A flat servo lies in a bay in the top of a drone's outer wing, and this lid closes the bay flush with the wing's curved skin, in rain and airflow. Taking the middle of the servo arm's hub as zero, with x forward, y outboard along the output axis and z up from the servo's mid-plane in mm, the bay runs from x -16 to 32 and y -11 to 38 with 3 mm corners, has a 1.5 wide ledge at z 4, and the wing's surface passes 9 to 12 above the mid-plane; the servo's case runs from x -7 to 23 and y 3 to 33 and reaches z 5, and its two 1.5 thick lugs, at x -10.5 and 26.5, y 18, rest on posts that take 2.2 × 9.5 tapping screws. The servo pulls its rod with up to 50 N and twists on its lugs with 0.6 N·m. For stowing, the outer wing slides into the next segment with 0.5 mm to spare over the lid; 60 lids are needed a year.

Two screws can hold both lid and servo. The lid has two 6.4 mm posts that reach down to the servo's lugs, and each screw passes post and lug into the wing. The 0.6 N·m over 37 mm between the screws is 16 N, up against the lid's post at one lug and down on the wing's post at the other. The rod's 50 N pulls sideways, 18 mm inboard of the screws: 25 N along x and 50 × 18 / 37 = 24 N along y, together 35 N on each screw. Over the 2.2 × 5.5 mm of screw in the wing's post that is 3 MPa on average, which PA12 bears easily.

The outside is a piece of the wing's own surface, so the lid is sintered in PA12, face up. The skin is 0.8 mm thick, with a rim of the same thickness that ends 0.5 mm above the ledge. There is a 0.3 mm gap all round for paint and easy lifting.

The screw heads sink into 4.6 mm wells, out of the airflow, with 2.5 mm of post under them. That leaves 5.5 mm of thread in the wing's post. Between the posts the lid is hollow and clears the servo's case.

Sintering varies by some 0.2 mm in the lid and as much in the wing, together up to 0.4 mm. A rim that reached down to the ledge could thus land before the posts and leave the servo loose, so it stops at z 4.5 and the posts always land first. That leaves 0.1 to 0.9 mm under the rim, where rain would run in on to the servo, as it would past the screws. The rim therefore closes on a bead of silicone sealant, laid 1.5 mm high on the ledge, and is greased so that the lid still lifts; a dab of sealant goes under each screw head.

The part in CadQuery (millimetres):

```python
"""Left wing servo cover, built in the aircraft's axes: the brief's zero lies at AILERON_SERVO."""

import math
import cadquery as cq

SMALL_CLEAR = 2.5
HALF_SPAN = 1067
LEAD_X = (0, -45)
CHORD = (328, 226)
CHORD_Z = (166.5, 175.5)
THICKNESS = (50.5, 39.5)
CAMBER = 0.04
SKIN = 0.8
OUTER = 2
SLIDE_GAP, HOOP_DEPTH = 0.5, 1.5
STEP = SKIN + SLIDE_GAP  # each segment steps in by this all round, and is thinner by the hoops that surround it
MIDDLE_MOUTH = 728
OVERLAP = 62
OUTER_ROOT = MIDDLE_MOUTH - OVERLAP
AILERON_HINGE = (-195, 189, 9)
LINK = 45
AILERON_SERVO = (AILERON_HINGE[0] + LINK, 790, 186.5)  # middle of the arm's hub
SERVO_SCREWS, SERVO_LUG_T = ((-10.5, 18), (26.5, 18)), 1.5
BAY_X = (-16, 32)
BAY_Y = (-11, 38)
BAY_SEAT = 4
RIM_RELIEF = 0.5  # lets the posts land first; sealant fills it
POST_D, COVER_FLOOR = 6.4, 2.5
SEAM = 0.3


def wider(span, by):
    return span[0] - by, span[1] + by


def between(pair, share):
    return pair[0] + (pair[1] - pair[0]) * share


def block(xs, ys, zs, corner=0):
    """A box between limits, its upright edges rounded by corner."""
    box = cq.Workplane(origin=(xs[0], ys[0], zs[0])).box(
        xs[1] - xs[0], ys[1] - ys[0], zs[1] - zs[0], centered=False
    )
    return box.edges("|Z").fillet(corner) if corner else box


def bosses(d, zs):
    """Upright cylinders at the servo's screws."""
    return (
        cq.Workplane(origin=(0, 0, zs[0]))
        .pushPoints(SERVO_SCREWS)
        .circle(d / 2)
        .extrude(zs[1] - zs[0])
    )


def camber_line(share):
    return 1 - ((share - 0.4) / (0.4 if share < 0.4 else 0.6)) ** 2


def half_thickness(u, thickness):
    return 5 * thickness * (0.2969 * math.sqrt(u) - 0.126 * u - 0.3516 * u ** 2 + 0.2843 * u ** 3 - 0.1036 * u ** 4) + SKIN / 2 * u


def airfoil(lead, chord, thickness, camber, inset):
    """A NACA four-digit section behind the point lead, drawn in by inset and cut off where it is one skin thick."""
    def spot(t):
        return cq.Vector(-t * t * chord, 0, camber * chord * camber_line(t * t) + math.copysign(half_thickness(t * t, thickness), t))

    last, beyond = 0.5, 1
    for _ in range(30):
        u = (last + beyond) / 2
        last, beyond = (u, beyond) if half_thickness(u, thickness) > 1.03 * inset + SKIN / 2 else (last, u)
    points = []
    for k in range(-14, 15):
        t = math.sqrt(last) * k / 14
        way = (spot(t + 1e-4) - spot(t - 1e-4)).normalized()
        points.append(lead + spot(t) + cq.Vector(-way.z, 0, way.x) * inset)
    return cq.Wire.assembleEdges([
        cq.Edge.makeSpline(points, parameters=[float(k) for k in range(len(points))]),
        cq.Edge.makeLine(points[-1], points[0]),
    ])


def wing_station(y, segment):
    """The leading edge, chord and thickness that a segment's section is drawn in from."""
    share = y / HALF_SPAN
    return cq.Vector(between(LEAD_X, share), y, between(CHORD_Z, share)), between(CHORD, share), between(THICKNESS, share) - 2 * HOOP_DEPTH * segment


def wing_section(y, segment, inset=0):
    return airfoil(*wing_station(y, segment), CAMBER, STEP * segment + inset)


def wing_body(y0, y1, segment, inset=0):
    """A segment between two stations, inset from its surface."""
    body = cq.Solid.makeLoft([wing_section(y, segment, inset) for y in (y0, y1)], True)
    return cq.Workplane(obj=body)


def servo_cover(outside, inside, servo):
    """A flush lid cut from a panel's skin; its two posts clamp the servo's lugs."""
    room = (
        inside
        .intersect(block(wider(BAY_X, -SEAM - SKIN), wider(BAY_Y, -SEAM - SKIN), (-1, 30), 2).translate(servo))
        .union(block(BAY_X, BAY_Y, (-2, BAY_SEAT + RIM_RELIEF)).translate(servo))
        .cut(bosses(POST_D, (-2, 30)).translate(servo))
    )
    return (
        outside
        .intersect(block(wider(BAY_X, -SEAM), wider(BAY_Y, -SEAM), (SERVO_LUG_T / 2, 30), 3 - SEAM).translate(servo))
        .cut(room)
        .cut(bosses(SMALL_CLEAR, (0, 30)).translate(servo))
        .cut(bosses(4.6, (SERVO_LUG_T / 2 + COVER_FLOOR, 30)).translate(servo))
    )


result = servo_cover(*(wing_body(OUTER_ROOT, HALF_SPAN, OUTER, t) for t in (0, SKIN)), AILERON_SERVO)
```
